One link, repeated 50 times, makes each track of a classroom robot. Pitch 8.3 mm, width 44. Positions are in mm from the edge nearest the chassis.

- Pin: steel, 1.2 dia x 43.5, pushed in from the outer edge. The 1.8 mm under its head is knurled to 1.35 ±0.02 and alone must hold it; a trainer pushes pins in and out by hand.
- Sprocket: 20 teeth in two rows, 3 thick, centred at 12 and 41.5, with seats for a 3.2 barrel round the pin.
- Rear wheel: 50 dia, with rims at 11 to 17.2 and 34.3 to 39. The link must keep itself on them sideways.

Neighbouring links bend 18 degrees round the wheels and up to 7 the other way. Pull reaches 5 N at stall. Floors are hard or short carpet, and the track must grip both. We need 400,000 links a year.

400,000 a year calls for a mould, with side cores for the pin's bores. PA6 is tough at thin hinge walls and runs well on steel.

Four knuckles and four fingers interleave with 0.3 mm gaps. The knuckles' bore is 1.26 mm, so the pin's neck is 0.09 mm tight and the shank slides. The mould must hold that bore to ±0.04 in the outer knuckle, which leaves the neck 0.03 to 0.15 mm tight. The fingers' bore is 1.40 mm for free turning, and is set 0.1 mm short of the pitch, so a pulled track still measures 8.3.

A 4 mm window at 12 mm lets the inner teeth through. The plate stops at 39.5 mm, where the outer teeth meet the bare barrel.

Two horns, 6 mm high at 18.9 and 33 mm, run between the wheel's rims with 0.8 and 0.4 mm to spare. They narrow to 0.6 mm tips to find their way in.

A notched cleat runs across the full width. It stands 3.2 mm above the pin's axis as far as 37 mm, then slopes to 1.7 at the outer edge. On carpet it bites. On a hard floor PA6 only rubs, at about 0.3 of the weight: some 2 N for the 750 g robot, enough to drive and turn on the level, but the tracks slip long before the motors stall. Pockets 1.2 mm deep lighten the tread.

CAD program (CadQuery, mm):

```python
"""Track link."""

import math

import cadquery as cq

PITCH = 8.3
TRACK_W = 44
EYE, HINGE_PLAY = 3.2, 0.3
FINGERS = ((0, 5), (15.6, 19.2), (24.1, 28.7), (34.2, 37.7))
TOOTH_ROWS, WINDOW_W = (12, 41.5), 4
CLEAT_H, CLEAT_W, CLEAT_ROOT, CLEAT_LEAN, CLEAT_NOTCHES, CLEAT_RAMP = 3.2, 2.4, 1, 6, (6, 17, 28), 7
LINK_RIB, LINK_POCKET = 0.8, 1.2
HORN_ROWS, HORN_H, HORN_L, HORN_T = (18.9, 33), 6, 3.6, 1.8
HORN_TIP, HORN_POINT = 0.6, 3.5  # a horn is pointed sideways, to find its way between the idler's rims
PIN_D = 1.2
KNUCKLE_BORE, FINGER_BORE, BORE_MOUTH = 1.26, 1.4, 0.3
FINGER_X = PITCH - (FINGER_BORE - PIN_D) / 2  # the fingers' bore is set back by its play, so that a pulled track keeps the sprocket's pitch


def knuckles():
    """The spans across a link that take the pin under its cleat: all that the next link's fingers leave free."""
    ends = [a - HINGE_PLAY for a, _ in FINGERS[1:]] + [TRACK_W]
    return [(b + HINGE_PLAY, end) for (_, b), end in zip(FINGERS, ends)]


def across(y):
    """The workplane across a link at y; an extrusion from it runs toward the chassis."""
    return cq.Workplane("XZ", origin=(0, y, 0))


r, clear = EYE / 2, EYE / 2 + HINGE_PLAY
window = (TOOTH_ROWS[0] - WINDOW_W / 2, TOOTH_ROWS[0] + WINDOW_W / 2)
plate_end = TOOTH_ROWS[1] - WINDOW_W / 2

# shoe, with the necks of its knuckles and fingers
link = cq.Workplane(origin=(clear, 0, -r)).box(PITCH - 2 * clear, plate_end, EYE, centered=False)
for x, spans in ((0, knuckles()), (PITCH - clear, FINGERS)):
    for a, b in spans:
        link = link.union(
            cq.Workplane(origin=(x, a, -r)).box(clear, min(b, plate_end) - a, EYE, centered=False)
        )
link = link.cut(cq.Workplane(origin=(0, window[0], -r)).box(PITCH, WINDOW_W, EYE, centered=False))
for x, spans in ((0, knuckles()), (PITCH, FINGERS)):
    for a, b in spans:
        link = link.union(across(b).moveTo(x, 0).circle(r).extrude(b - a))

# cleat
cleat_top = CLEAT_W - 2 * (CLEAT_H - CLEAT_ROOT) * math.tan(math.radians(CLEAT_LEAN))
link = link.union(
    across(TRACK_W)
    .polyline([
        (-CLEAT_W / 2, CLEAT_ROOT),
        (CLEAT_W / 2, CLEAT_ROOT),
        (cleat_top / 2, CLEAT_H),
        (-cleat_top / 2, CLEAT_H),
    ])
    .close()
    .extrude(TRACK_W)
)

# its notches, its ramp, and its bridges over the next link's fingers
link = link.cut(
    cq.Workplane("YZ")
    .pushPoints([(y, CLEAT_H + 0.2) for y in CLEAT_NOTCHES])
    .polygon(4, math.sqrt(2))
    .extrude(r, both=True)
)
link = link.cut(
    cq.Workplane("YZ")
    .polyline([(TRACK_W - CLEAT_RAMP, CLEAT_H), (TRACK_W, r + 0.1), (TRACK_W, CLEAT_H)])
    .close()
    .extrude(r, both=True)
)
for a, b in FINGERS:
    link = link.cut(
        cq.Workplane("YZ")
        .moveTo((a + b) / 2, 0)
        .rect(b - a + 2 * HINGE_PLAY, 2 * clear)
        .extrude(r, both=True)
    )

# tapered pockets in the tread
root, tip, bar, rib = clear + LINK_RIB, PITCH - r, PITCH - clear - LINK_RIB, LINK_RIB
pockets = [
    [(root, a - rib), (tip, a + rib), (tip, b - rib), (root, b + rib)]
    for a, b in FINGERS[1:]
]
pockets += [
    [(root, a + 2.1 * rib), (bar, a + 0.7 * rib), (bar, b - 0.7 * rib), (root, b - 2.1 * rib)]
    for (_, a), (b, _) in zip(FINGERS[1:], FINGERS[2:])
]
b = FINGERS[0][1]
pockets += [
    [(root, rib), (tip, rib), (tip, b - rib), (root, b - 2.5 * rib)],
    [(root, b - 1.4 * rib), (bar, b - 0.2 * rib), (bar, window[0] - rib), (root, window[0] - rib)],
]
for points in pockets:
    link = link.cut(cq.Workplane(origin=(0, 0, r)).polyline(points).close().extrude(-LINK_POCKET))

# guide horns
horn = (
    cq.Workplane()
    .rect(HORN_L, HORN_T)
    .extrude(-HORN_H, taper=2)
    .faces("<Z")
    .edges("<X or >X")
    .fillet(1.4)
)
for side in (-1, 1):  # their points
    horn = horn.cut(
        cq.Workplane("YZ", origin=(0, 0, -HORN_H))
        .polyline([(side * HORN_TIP / 2, 0), (side * HORN_T / 2, 0), (side * HORN_T / 2, HORN_POINT)])
        .close()
        .extrude(HORN_L, both=True)
    )
for y in HORN_ROWS:
    link = link.union(horn.translate((PITCH / 2, y, -r)))

# bores
link = link.cut(across(TRACK_W).circle(KNUCKLE_BORE / 2).extrude(TRACK_W))
link = link.cut(across(TRACK_W).moveTo(FINGER_X, 0).circle(FINGER_BORE / 2).extrude(TRACK_W))
link = link.cut(
    cq.Workplane(
        obj=cq.Solid.makeCone(
            KNUCKLE_BORE / 2 + BORE_MOUTH / 2,
            KNUCKLE_BORE / 2,
            BORE_MOUTH,
            cq.Vector(0, TRACK_W, 0),
            cq.Vector(0, -1, 0),
        )
    )
)

result = link
```
